A track roller turns on a fixed, ground 12 mm axle beside an aluminium plate. Something must take the roller's end thrust there and keep the roller from sliding off that end while axle and roller are handled as one unit.

- Space between plate and roller: 2.3 mm, of which about 0.3 mm should stay as end play.
- The roller's end face runs from 16.6 to 23 mm diameter. Inside it lies a needle bearing's cup, 16 mm across and sunk 0.3 mm, which must not be touched.
- The roller itself is aluminium, 25 mm in diameter, and turns at up to 90 rpm, with only light side thrust.
- Grit and water get in, and nobody will grease it.
- 10,000 a year.

Dry running against aluminium at 90 rpm suits acetal, which needs no grease and doesn't rust. The shape is a plain washer, so it is drilled, reamed and parted off a rod; it needs no mould.

A thickness of 2 mm leaves the 0.3 mm of end play. The outside is 22 mm, so it bears on the roller's face from 16.6 mm outwards and stays below the roller's own diameter. The cup is sunk, so a flat disc passes clear of it.

The bore is 11.93 mm, 0.07 mm tight on the axle. That stretches the acetal by 0.6%, enough to grip without a clip or groove. The disc then stays put while the roller unit is carried to the machine and bolted in.

CAD program (CadQuery, mm):

```python
"""Roller disc. The roller's inner thrust face."""

import cadquery as cq

ROLLER_AXLE_D = 12
ROLLER_DISC_D = 22
ROLLER_DISC_T = 2
ROLLER_GRIP = 0.07
outside = ROLLER_DISC_D
bore = ROLLER_AXLE_D - ROLLER_GRIP
length = ROLLER_DISC_T

result = (
    cq.Workplane("XY")
    .circle(outside / 2)
    .circle(bore / 2)
    .extrude(length)
)
```
